Sliding valve of a helium inlet, up to 25 bar. Distances run from the joint face of the coupling body, outwards positive.

- **Body:** 17 mm bore, open at 0, with a stop shoulder at -11.5 mm.
- **Stem:** fixed, with a 5.5 mm shank. Its head closes the sleeve on a cone at 30° to the axis, 10.5 mm wide at 6.7 mm.
- **Tip seal:** bonded rubber ring, 14.6 mm outside, from 6.7 to 8.2 mm. It must stand 0.3 mm proud of the metal.
- **O-ring:** 14.1 mm bore, 1.6 mm cord, sealing sleeve to body.
- **Spring:** 15 mm outside, 11.4 mm inside, bearing at -5 mm; 48 N shut, 96 N open.
- **Hose half:** pushes the tip inwards by 6 mm, through a gasket whose hole shrinks to about 17 mm. Travel ends at 6.5 mm.
- **Flow:** 1.55 litres a second through the sleeve.

The sleeve runs from -5 to 7.9 mm, which sets the rubber 0.3 mm proud. Brass slides well in a steel bore and turns to a fine finish without plating. Bore, seat and piston are cut in one chucking, so the seat stays true to the sliding face.

The piston is 16.9 mm, for 0.1 mm of play, and 10 mm long. Only half of it is inside the body when the valve is shut, so the stem's cone does the final centring. The O-ring's groove lies in that inner half. Its floor is 14.5 mm wide, which squeezes the cord by 22%.

Towards the tip the outside drops to 16.2 mm to pass the gasket. A 0.8 mm brass rim surrounds the rubber and meets the hose half, so the rubber can't be crushed.

The 10 mm bore leaves 55 mm² round the shank. It ends in a narrow metal cone that stops on the stem.

CAD program (FreeCAD, mm):

```python
"""Valve sleeve. The coupling body's joint face lies at z = 17, and z runs outwards."""

from math import radians, tan

import FreeCAD as App
import Part
from FreeCAD import Vector

BREAK = 0.3
STUD_L = 14
RETAINER_T = 4
CHAMBER_D = 17
PLAY = 0.1
GROOVE_W, GROOVE_DEPTH, GROOVE_LAND = 2, 1.25, 1
GASKET_DEPTH = 1.9
SEAT_ANGLE, SEAL_T, SQUEEZE = 30, 1.5, 0.3  # each valve squeezes its bonded seal, then stops on a metal cone
STROKE = 6
VALVE_SPRING = {"wire": 1.8, "outer": 15, "active_coils": 5, "free_length": 28, "fitted_length": 22}
FEMALE_TIP = 17
SLEEVE_D, SLEEVE_BORE, SLEEVE_SEAT_D, PISTON_L = 16.2, 10, 10.5, 10
SLEEVE_SEAL_OD = 14.6
SEAT_SLOPE = 1 / tan(radians(SEAT_ANGLE))
RETAINER_Z = RETAINER_T - STUD_L
VALVE_Z = RETAINER_Z + VALVE_SPRING["fitted_length"]
SLEEVE_TIP = FEMALE_TIP + GASKET_DEPTH + STROKE
SLEEVE_SEAL_Z = SLEEVE_TIP + SQUEEZE - SEAL_T
GROOVE_Z = VALVE_Z + GROOVE_LAND


def cone(d, z, to_d, way=-1):
    """The ends of a cone, as (diameter, z); it runs 'way' along z for each millimetre of radius."""
    return [(d, z), (to_d, z + way * abs(to_d - d) / 2)]


SLEEVE_OUTSIDE = [*cone(SLEEVE_D - 2 * BREAK, SLEEVE_TIP, SLEEVE_D), (SLEEVE_D, VALVE_Z + PISTON_L),
                  (CHAMBER_D - PLAY, VALVE_Z + PISTON_L), (CHAMBER_D - PLAY, VALVE_Z)]
SLEEVE_INSIDE = [(SLEEVE_SEAL_OD, SLEEVE_TIP), (SLEEVE_SEAL_OD, SLEEVE_SEAL_Z),
                 *cone(SLEEVE_SEAT_D, SLEEVE_SEAL_Z, SLEEVE_BORE, -SEAT_SLOPE), (SLEEVE_BORE, VALVE_Z)]


def half_section(outside, inside):
    """The face between the outer and inner turned contours."""
    points = [Vector(d / 2, 0, z) for d, z in [*outside, *reversed(inside)]]
    return Part.Face(Part.makePolygon(points + points[:1]))


def ring(od, bore, length, z=0):
    base = Vector(0, 0, z)
    return Part.makeCylinder(od / 2, length, base).cut(Part.makeCylinder(bore / 2, length, base))


sleeve = half_section(SLEEVE_OUTSIDE, SLEEVE_INSIDE).revolve(Vector(0, 0, 0), Vector(0, 0, 1), 360)
result = sleeve.cut(ring(CHAMBER_D, CHAMBER_D - 2 * GROOVE_DEPTH, GROOVE_W, GROOVE_Z))
Part.show(result)
```
